Twelve a year: the bracket that hangs a rover's wheel and its motor, one part for steered and fixed wheels.

Datum: the tyre's centre; the tyre is 144 mm in diameter and 62 mm wide. "In" means toward the rover.

- Above, at 86 mm: either the steering yoke's arm with the horn above it, on the tyre's centre line (four M2.5 screws, 16 mm circle, heads 2.5 mm high underneath), or a block with M4 screws 20 mm fore and aft, 10 mm in and 7 mm out.
- Bearing housing: flange face 36 mm in, 44 mm across, 17.9 mm spigot, three M4 screws on a 36 mm circle.
- Motor, from the inner side: 12 mm boss on the axle, three M3 threads on a 31 mm circle centred 7 mm above it.
- Motor cover: two 2.9 mm screws, 19 mm fore and aft, 22 mm up.
- Rear wheels' motor leads are tied along one edge.

Stay within 32 mm below the axle. Load at the ground: 80 N up, 40 N sideways.

The load has to come from above the tyre down its inner side, so the part is an L. I fold it from 5 mm 5052 sheet, 50 mm wide, with a 7.5 mm inner radius.

The level leg's underside is 81 mm up, 9 mm over the tyre and 6.5 mm under the screw heads. The upright leg is 5 mm inside the tyre's flank and ends 22 mm below the axle, level with the housing's flange.

The weakest section is at the two tie holes in the level leg. There 40 N x 155 mm + 80 N x 23 mm = 8.0 N m on about 180 mm³ gives 45 MPa, a quarter of yield.

Folding moves holes, so all are drilled in a jig afterwards. Steering axis and axle then meet. An 18 mm hole centres the housing's spigot, and the motor screws are countersunk because the housing covers them. Both top hole patterns are in every bracket, so one part serves all six wheels.

CAD program (CadQuery, mm):

```python
"""Wheel bracket. The origin is the tyre's centre, y is up and z points outward along the axle; AXLE_Z and SERVO_Z are heights over the ground."""

import math
import cadquery as cq

AXLE_Z = 72
M2_5 = 2.9
M3 = 3.4
M3_SINK = 6.8
SERVO_Z = 181
SERVO_H = 36
HORN_H = 3
HORN_PCD = 16
YOKE_T = 2
YOKE_GAP = SERVO_H + 2 * HORN_H
HORN_HOLES = [(HORN_PCD / 2 * math.cos(math.radians(a)), HORN_PCD / 2 * math.sin(math.radians(a))) for a in (45, 135, 225, 315)]
BRACKET_T, BRACKET_R, BRACKET_W, BRACKET_FACE, BRACKET_LOW, BRACKET_NOSE, BRACKET_CORNER = 5, 7.5, 50, -36, -22, 14, 5
BRACKET_TOP = SERVO_Z - YOKE_GAP / 2 - YOKE_T - AXLE_Z
BRACKET_BACK = BRACKET_FACE - BRACKET_T
BLOCK_HOLES = [(x, z) for x in (-20, 20) for z in (-10, 7)]
BRACKET_TIES = [BLOCK_HOLES[-1], (BLOCK_HOLES[-1][0], -23)]  # a rear motor's lead is tied along the bracket's edge, by a spare block hole and by one of its own
BRACKET_TIE_HOLES = [(s * BRACKET_TIES[1][0], BRACKET_TIES[1][1]) for s in (-1, 1)]
MOTOR_OFF = 7
MOTOR_PCD = 31
MOTOR_HOLES = [(MOTOR_PCD / 2 * math.cos(math.radians(a)), MOTOR_PCD / 2 * math.sin(math.radians(a)) + MOTOR_OFF) for a in (90, 210, 330)]
COVER_HOLES = [(-19, 22), (19, 22)]
HOUSING_PCD = 36
SPIGOT_D = 18
HOUSING_HOLES = [(HOUSING_PCD / 2 * math.cos(math.radians(a)), HOUSING_PCD / 2 * math.sin(math.radians(a))) for a in (30, 150, 270)]

knee_y, knee_z = BRACKET_TOP - BRACKET_T - BRACKET_R, BRACKET_FACE + BRACKET_R
bracket = (
    cq.Workplane("YZ")
    .moveTo(BRACKET_LOW, BRACKET_BACK)
    .lineTo(knee_y, BRACKET_BACK)
    .tangentArcPoint((BRACKET_TOP, knee_z), relative=False)
    .lineTo(BRACKET_TOP, BRACKET_NOSE)
    .lineTo(BRACKET_TOP - BRACKET_T, BRACKET_NOSE)
    .lineTo(BRACKET_TOP - BRACKET_T, knee_z)
    .tangentArcPoint((knee_y, BRACKET_FACE), relative=False)
    .lineTo(BRACKET_LOW, BRACKET_FACE)
    .close()
    .extrude(BRACKET_W / 2, both=True)
    .edges("(|Z and <Y) or (|Y and >Z)")
    .fillet(BRACKET_CORNER)
)
bracket = (
    bracket.copyWorkplane(cq.Workplane("XY", origin=(0, 0, BRACKET_FACE)))
    .pushPoints([(0, 0)])
    .hole(SPIGOT_D, BRACKET_T)
    .pushPoints(MOTOR_HOLES)
    .cskHole(M3, M3_SINK, 90, BRACKET_T)
    .pushPoints(HOUSING_HOLES)
    .hole(4, BRACKET_T)
    .pushPoints(COVER_HOLES)
    .hole(M3, BRACKET_T)
)
# the top plate is drilled from its underside
bracket = (
    bracket.copyWorkplane(cq.Workplane("XZ", origin=(0, BRACKET_TOP - BRACKET_T, 0)))
    .pushPoints(HORN_HOLES)
    .hole(M2_5, BRACKET_T)
    .pushPoints(BLOCK_HOLES)
    .hole(4, BRACKET_T)
    .pushPoints(BRACKET_TIE_HOLES)
    .hole(M3, BRACKET_T)
)

result = bracket
```
